Half of a drive shaft that turns two belt pulleys, one at each end of a gantry bridge, so that the bridge stays square. Two halves meet in a rigid coupling. Distances are from the inner end.

- All bores are 25.4 mm, with keys 6.35 mm square and 38 mm long.
- Keys are centred at 24 mm (coupling), 632 mm (motor pulley, on one half only) and 781 mm (end pulley).
- Bearings sit at 108 and 733 mm and are locked by set screws. The end pulley's belt runs at 798 mm.
- Peak torque is 66 N m. Before pretension, the end belt pulls with 1.3 kN and the motor belt, at 649 mm, with 2.6 kN the same way.
- Pulleys and bearings are slid on from the ends.
- The mill cuts 1 m at one setting.
- 48 halves a year, the same part for left and right.

Everything on this shaft has the same bore and slides on from an end, so the shaft needs no shoulders. That allows bright C45 bar, 25.4 mm in diameter, used as drawn. It is cut to 818 mm, which leaves 20 mm beyond the middle of the end belt.

The worst place is under the motor belt, between the bearings. 2,600 N x 84 x 541 / 625 mm, less 73 N m from the end belt, gives 116 N m, or 72 MPa in the full bar. Torsion adds 21 MPa. C45 has room left for key seat and pretension.

The only machining is three round-ended key seats, 38 mm long and 3.45 mm deep. They lie in one line, so one setting of the mill cuts them all. The half without a motor pulley keeps its middle seat empty, which costs nothing and makes left and right the same part.

The shaft is blackened.

The part in CadQuery (millimetres):

```python
"""Cross shaft, along x with its middle at the origin, so that its inner end is at x = -409.

X_SHAFT_X and X_KEYS count from the middle of the coupling, 2 mm beyond that end.
"""

import cadquery as cq

PULLEY_W = 40
HUB_L = 17
HUB_Z = 14
BELT_Z = HUB_Z + HUB_L + PULLEY_W / 2  # from a gearmotor's face to the middle of its belt
SHAFT_D, KEY_W, KEY_L, KEY_TOP = 25.4, 6.35, 38, 15.6  # 1 inch shafts with 1/4 inch keys
X_BELT_X = 800
X_MOTOR_X = 600
X_SHAFT_X = (2, X_BELT_X + PULLEY_W / 2)
COUPLING_KEY = 26
X_KEYS = [COUPLING_KEY, X_MOTOR_X + BELT_Z - HUB_L, X_BELT_X - HUB_L]


def span(ends):
    return ends[1] - ends[0]


def middle(ends):
    return (ends[0] + ends[1]) / 2


length = span(X_SHAFT_X)
keys = [x - middle(X_SHAFT_X) for x in X_KEYS]

keyways = (
    cq.Workplane("XY")
    .workplane(offset=KEY_TOP - KEY_W)
    .pushPoints([(x, 0) for x in keys])
    .slot2D(KEY_L, KEY_W)
    .extrude(KEY_W)
)

shaft = (
    cq.Workplane("YZ")
    .workplane(offset=-length / 2)
    .circle(SHAFT_D / 2)
    .extrude(length)
    .cut(keyways)
)

result = shaft
```
